- Covers the electronics end of a robot joint and comes off for service.
- Datum: joint centre, axis toward the cover.
- Housing rim: a 150 mm barrel cut at 18.5°, crossing the axis at 58 mm, high side at 90°.
- A 2 mm foam gasket lies on the rim and should end up 1.3 mm thick.
- Four pillars with M3 threads, tops at 80 mm, on a 127 mm circle at 45°, 135°, 225° and 315°.
- Screws: M3x8 sealing socket head screws, with an O-ring in a groove under the head.
- Inside: a 112 mm board with plugs up to 80 mm, and a cable loop near the middle up to about 85 mm.
- Outside: carries a bonded disc, 116 mm across and 1.6 mm thick, whose middle is dished 4 mm.
- Hosed with coolant, knocked by hands and tools.
- 600 a year.

At 600 a year for a light cover with wells and a skirt, one ABS injection mould pays, and ABS takes workshop knocks.

The floors of the screw wells rest on the pillars, 80 mm above centre. The pillars, not the screwdriver, therefore set the gasket at 1.3 mm. A 3 mm skirt reaches over the rim with 0.5 mm of play and keeps jets off the foam.

The top crosses the axis at 100 mm and leans 10°. Its side wall narrows from 154 to 148 mm, which gives draft. The top is 3.4 mm thick. The disc lies in a bevelled seat round a 107 mm opening, because its dished middle hangs below the seat.

Four bosses, 9.4 mm across, stand free of the side wall and taper 0.6°. Their 5.8 mm wells let the M3 heads down to 3 mm floors, where the O-rings under the heads keep coolant out of the 3.4 mm screw holes. Plain screws would leak.

The part in CadQuery (millimetres):

```python
"""Large cap."""

import math
import cadquery as cq

CLEAR = {2.5: 2.9, 3: 3.4, 4: 4.5, 5: 5.5, 6: 6.6, 8: 9, 10: 11}
CAP_M = 3
CAP_PILLAR = 50
CAP_ANGLES = (45, 135, 225, 315)
GASKET_SET = 1.3
CAP_RIM, CAP_WALL, CAP_TOP, CAP_BOSS, CAP_FLOOR, CAP_HOLE = 4.8, 2.6, 3.4, 9.4, 3, 5.8
SKIRT_L, SKIRT_PLAY, SKIRT_EDGE = 3, 0.5, 1  # the cap reaches over the housing's rim and shuts the gasket in; the round of its lower edge
DISC_T, DISC_LEDGE, DISC_BEVEL, DISC_GLUE = 1.6, 4, 15, 0.1
TOP_SLANT = 10

d = 150  # barrel and branch
seam = 55  # centre to the cap's seam
slant = 18.5
top = 100
top_d = 148
top_edge = 12
overhang = 2
disc_d = 116
cap_circle = 127
lug = 30  # top of the ribs that carry the cap
rim = seam + SKIRT_L


def sin(angle):
    return math.sin(math.radians(angle))


def cos(angle):
    return math.cos(math.radians(angle))


def tan(angle):
    return math.tan(math.radians(angle))


def slanted(height, angle):
    return cq.Plane((0, 0, height), (1, 0, 0), (0, -sin(angle), cos(angle)))


def oval(height, angle, r):
    """A slanted section that is round when seen along Z."""
    return cq.Workplane(slanted(height, angle)).ellipse(r, r / cos(angle)).val()


def loft(sections, ruled=False):
    return cq.Workplane(obj=cq.Solid.makeLoft(sections, ruled))


def cap_form(rim_r, top_r, drop, edge):
    sections = [oval(seam + SKIRT_EDGE, slant, rim_r), oval(top - drop, TOP_SLANT, top_r)]
    return loft(sections, ruled=True).faces(">Z").edges().fillet(edge)


def cap_skin():
    # the skirt's rounded edge
    skirt = loft([
        oval(seam + SKIRT_EDGE * (1 - cos(angle)), slant, d / 2 + overhang - SKIRT_EDGE * (1 - sin(angle)))
        for angle in (0, 45, 90)
    ])
    return skirt.union(cap_form(d / 2 + overhang, top_d / 2, 0, top_edge))


def skirt_room():
    """The rebate that takes the housing's rim and the gasket, with draft."""
    return loft([
        oval(seam - 1, slant, d / 2 + SKIRT_PLAY),
        oval(rim + GASKET_SET / cos(slant), slant, d / 2 + SKIRT_PLAY - 0.07),
    ], ruled=True)


def at_screws(height):
    return (
        cq.Workplane("XY", origin=(0, 0, height))
        .polarArray(cap_circle / 2, CAP_ANGLES[0], 360, len(CAP_ANGLES))
    )


def cap_room():
    """The hollow of the cap, less its four bosses."""
    bosses = at_screws(lug + CAP_PILLAR).circle(CAP_BOSS / 2).extrude(40, taper=-0.6)
    return (
        cap_form(d / 2 + overhang - CAP_RIM, top_d / 2 - CAP_WALL, CAP_TOP, top_edge - CAP_WALL)
        .cut(bosses)
        .union(skirt_room())
    )


def disc_seat():
    """The disc's seat with the opening under it."""
    r = disc_d / 2
    low = r - DISC_T * tan(DISC_BEVEL)
    hole, floor = low - DISC_LEDGE, -DISC_T - DISC_GLUE
    seat = (
        cq.Workplane("XZ")
        .polyline([
            (0, 1),
            (r + tan(DISC_BEVEL), 1),
            (low - DISC_GLUE * tan(DISC_BEVEL), floor),
            (hole, floor),
            (hole - 3 * tan(DISC_BEVEL), floor - 3),
            (0, floor - 3),
        ])
        .close()
        .revolve(360, (0, 0, 0), (0, 1, 0))
    )
    return cq.Workplane(obj=seat.val().moved(cq.Location(slanted(top, TOP_SLANT))))


# the four screw wells
well = lug + CAP_PILLAR + CAP_FLOOR
wells = at_screws(well).circle(CAP_HOLE / 2).extrude(40, taper=-0.6)
screw_holes = at_screws(well - CAP_FLOOR - 1).circle(CLEAR[CAP_M] / 2).extrude(CAP_FLOOR + 2)

result = (
    cap_skin()
    .cut(cap_room())
    .cut(disc_seat())
    .cut(wells)
    .cut(screw_holes)
)
```
